This holder grips one end of an evaporation source and brings it 100 A, in high vacuum and next to white-hot tungsten. Three stand side by side on a 26 mm pitch with a 0.8 mm sheet between neighbours, and we build 40 machines a year, so 120.

It lies on a copper pin, 12 mm across. The pin's axis is the datum. On the pin's end is a tongue 5 mm wide, 9 long and 2 high, pointing at the source, and an M5 thread for a screw with an 8.5 mm head. The holder's front edge must be settable from 25.5 to 51 mm ahead of the pin, and must not swing.

On top goes a clamp, 20 x 20 mm. Its M5 screw is 14 mm behind the front edge, and its heel, 14 x 2 mm, ends 20 mm behind it and reaches 1 mm below the surface. It grips 0.2 mm strip or 0.8 mm wire.

Current and vacuum together call for oxygen-free copper. The shape is a flat bar with slots on both faces, so it is milled from plate: 22 x 55.5 x 5 mm. The width leaves 1.6 mm to any sheet beside it.

A 5.1 mm slot for the pin's screw gives the 25.5 mm of travel. Under it a keyway of the same width, 2.2 mm deep, runs on the tongue and keeps the holder square at every setting. Beside the slot 16.9 x 5 = 84.5 mm² of copper remain, or 1.2 A/mm².

The top has an M5 thread for the clamp and a cross slot, 1 mm deep, that takes its heel and stops it turning. A groove 1.5 mm wide and 0.6 deep lets the 0.8 mm wire stand 0.2 proud, as high as the strip, so one clamp serves both.

CAD program (FreeCAD, mm):

```python
"""Source slide."""

import FreeCAD as App
import Part
from FreeCAD import Vector

SOURCE_SCREW = 5
TONGUE_RUN = 3.5
KEYWAY = (5.1, 2.2)
SLIDE_W = 22
SLIDE_T = 5
SLIDE_TAIL = 19.5
SLIDE_NOSE = 36
SLIDE_RANGE = (-10.5, 15)
CLAMP_L = 20
CLAMP_TOE = 14
CLAMP_HEEL = (14, 2)
BOAT_T = 0.2
BASKET_WIRE = 0.8
WIRE_GROOVE, GROOVE_L, HEEL_SLOT = 1.5, 9, (2.2, 1)  # a slot for each clamp's heel keeps it from turning: width, depth


def slot(width, ends, z0, z1):
    """A round-ended slot along a line between two points."""
    a, b = [Vector(x, y, z0) for x, y in ends]
    along = (b - a).normalize() * (width / 2)
    side = Vector(-along.y, along.x, 0)
    wire = Part.Wire([
        Part.LineSegment(a - side, b - side).toShape(),
        Part.Arc(b - side, b + along, b + side).toShape(),
        Part.LineSegment(b + side, a + side).toShape(),
        Part.Arc(a + side, a - along, a - side).toShape(),
    ])
    return Part.Face(wire).extrude(Vector(0, 0, z1 - z0))


def wire_grooves(places, nose):
    """Along the middle of each clamp, from a holder's nose."""
    return [((x, nose + 1), (x, nose - (GROOVE_L - WIRE_GROOVE / 2))) for x in places]


def heel_slots(places, nose):
    width, length = CLAMP_HEEL
    y = nose - (CLAMP_L - length / 2)
    return [((x - width / 2, y), (x + width / 2, y)) for x in places]


def slot_run(travel, beyond):
    """Where a holder's pin lies at both ends of the travel, and so far beyond."""
    return [(0, -y) for y in (travel[1] + beyond, travel[0] - beyond)]


def source_seats(places, nose, travel):
    """The slot for the pin's screw and tongue, and at each place a clamp's thread, its heel's slot and a groove for a basket's wire.

    The sources lie beyond y = nose; a boat up to the clamp's width lies flat on the holder's face.
    Pins, holders and clamps are of half-hard copper, and their screws take 2 N m: 125 MPa under a slide screw's head, 50 MPa on the pin's 41 mm2.
    """
    seats = [
        slot(KEYWAY[0], slot_run(travel, (SOURCE_SCREW - KEYWAY[0]) / 2), 0, SLIDE_T),
        slot(KEYWAY[0], slot_run(travel, TONGUE_RUN), 0, KEYWAY[1]),
    ]
    for x in places:
        seats.append(Part.makeCylinder(SOURCE_SCREW / 2, SLIDE_T, Vector(x, nose - CLAMP_TOE, 0)))
    for ends in heel_slots(places, nose):
        seats.append(slot(HEEL_SLOT[0], ends, SLIDE_T - HEEL_SLOT[1], SLIDE_T))
    for ends in wire_grooves(places, nose):
        seats.append(slot(WIRE_GROOVE, ends, SLIDE_T + BOAT_T - BASKET_WIRE, SLIDE_T))
    return seats


slide = Part.makeBox(SLIDE_W, SLIDE_TAIL + SLIDE_NOSE, SLIDE_T, Vector(-SLIDE_W / 2, -SLIDE_TAIL, 0))
for seat in source_seats([0], SLIDE_NOSE, SLIDE_RANGE):
    slide = slide.cut(seat)

result = slide.removeSplitter()
Part.show(result)
```
